Cables pass through hollow aluminium trunnions at the shoulder and elbow of a robot arm, and twist there by up to 235 degrees at every swing. This part keeps them off the metal. The trunnion is 17 mm long with a bore of 19, chamfered 0.5 at both mouths. One end is its journal, which runs through a ball bearing of 25 bore and stands out of it by 1; its flat face is 24 across. The other end opens into the arm. The bundle is up to 15 across. Grease and wear dust are possible, water isn't. With two in each arm, 200 are needed a year.

The cables need 15 mm and the metal leaves 19, so the wall can be 1.2 mm: 18.5 outside, for an easy fit with glue, and 16.1 inside. PA12 is smooth and tough against cable sheaths, and sintering makes so thin a sleeve with its collar in one piece. For 200 a year I wouldn't buy a mould.

The collar, 23 across and 1.2 thick, stops against the journal's face. It stays inside that face's 24 mm, clear of the bearing's ring. At the other end the sleeve stands out by 0.5 mm, so that no cable touches the trunnion's edge.

Cables chafe first where they leave a tube, so both mouths of the bore are rounded by 0.8. After printing the part is tumbled smooth, and it stays unpainted, as paint would rub off.

The part in build123d (millimetres):

```python
"""Trunnion liner."""

import math
from functools import cache
from types import SimpleNamespace as Sizes
from build123d import *

def outline(*points):
    """A polygon; a third number rounds that corner."""
    with BuildSketch() as sketch:
        with BuildLine():
            ends = []
            for before, here, after in zip(points[-1:] + points[:-1], points, points[1:] + points[:1]):
                p, r = Vector(here[:2]), here[2] if len(here) > 2 else 0
                a, b = (Vector(before[:2]) - p).normalized(), (Vector(after[:2]) - p).normalized()
                half = math.acos(a.dot(b)) / 2
                ends.append((p + a * r / math.tan(half), p + b * r / math.tan(half)))
                if r:
                    ThreePointArc(ends[-1][0], p + (a + b).normalized() * (r / math.sin(half) - r), ends[-1][1])
            for (_, start), (end, _) in zip(ends, ends[1:] + ends[:1]):
                if (end - start).length > 1e-6:
                    Line(start, end)
        make_face()
    return sketch.sketch


def lathe(*profile, mode=Mode.ADD, on=Location()):
    """Revolves a profile of (diameter, z) or (diameter, z, corner radius)."""
    revolve(on * Location(Plane.XZ) * outline(*[(p[0] / 2, *p[1:]) for p in profile]), Axis(on.position, Plane(on).z_dir), mode=mode)


BEARING_6805 = Sizes(bore=25, inner=28.8, outer=29.4, od=37, width=7)
TRUNNION = Sizes(d=80, t=7, pcd=67, m=4, pocket=58, gap=2, bore=19, bearing=BEARING_6805)


def journal_end(size):
    return -size.gap - size.bearing.width - 1


def make_any_liner(size):
    """Keeps the cables that twist in a trunnion off its metal."""
    outside, inside, collar, end = size.bore - 0.5, size.bore - 2.9, size.bearing.bore - 2, journal_end(size)
    with BuildPart() as liner:
        lathe((inside, end - 1.2, 0.8), (collar, end - 1.2), (collar, end), (outside, end), (outside, size.t + 0.5), (inside, size.t + 0.5, 0.8))
    return liner.part


@cache
def make_trunnion_liner():
    return make_any_liner(TRUNNION)


result = make_trunnion_liner()
```
